- Stiffens a boat's 9 mm wooden transom behind a motor cable socket, and gives the socket's screws more to bite in.
- Datum: the socket's axis.
- A conduit, 25 mm outside diameter, passes through on the axis.
- Two 2.9 × 19 mm tapping screws, 19 mm to each side; the socket's flange takes up 4 mm of their length.
- Floor 17.5 mm below the axis, deck 17.5 mm above.
- A round boss of 28 mm diameter stands 42.5 mm to one side, at the same height.
- Load: a hand tightening the plug, about 2 N m.
- Inside the hull, damp at times. Six a year.

After the flange and the transom, 6 mm of each screw is left over. I give it 9 mm of plywood, so the tip ends inside the wood. It is cut by laser, sealed in epoxy and glued to the transom.

The block is 56 mm wide. The boss's edge lies 28.5 mm from the axis, so half a millimetre remains there, and each screw still has 7.5 mm of wood outside it. The height is 34.6 mm, which leaves 0.2 mm at floor and deck for glue.

The 25.2 mm hole lets the conduit slide through and be bonded. It leaves 4.7 mm above and below, so the strength lies at the sides, where the screws are. Tightening the plug puts 2 N m / 38 mm = 53 N on each. Their pilots are 2 mm and run right through.

The part in OpenSCAD (millimetres):

```openscad
// Inlet doubler. It takes the screws of the motor cable's socket.

$fn = 96;

SIDES = [1, -1];  // port, starboard
KEEL = 145;
DRAFT = 90;
WATER = KEEL + DRAFT;
DECK = WATER + 145;    // top of the deck
TUNNEL = WATER + 100;  // underside of the tunnel roof
SKIN = 4;
PANEL = 6;
TRANSOM_T = 9;
HOUSING_PLAY = 0.2;
DECK_UNDER = DECK - PANEL;
FLOOR = TUNNEL + SKIN;
CONDUIT_D = 25;
INLET_SCREW_X = 19;
INLET_PILOT = 2;
INLET_DOUBLER_W = 56;
CONDUIT_HOLE = CONDUIT_D + HOUSING_PLAY;

module doubler() {
    linear_extrude(TRANSOM_T)
        difference() {
            square([INLET_DOUBLER_W, DECK_UNDER - FLOOR - 2 * HOUSING_PLAY], center = true);
            circle(d = CONDUIT_HOLE);
            for (s = SIDES)
                translate([s * INLET_SCREW_X, 0])
                    circle(d = INLET_PILOT);
        }
}

doubler();
```
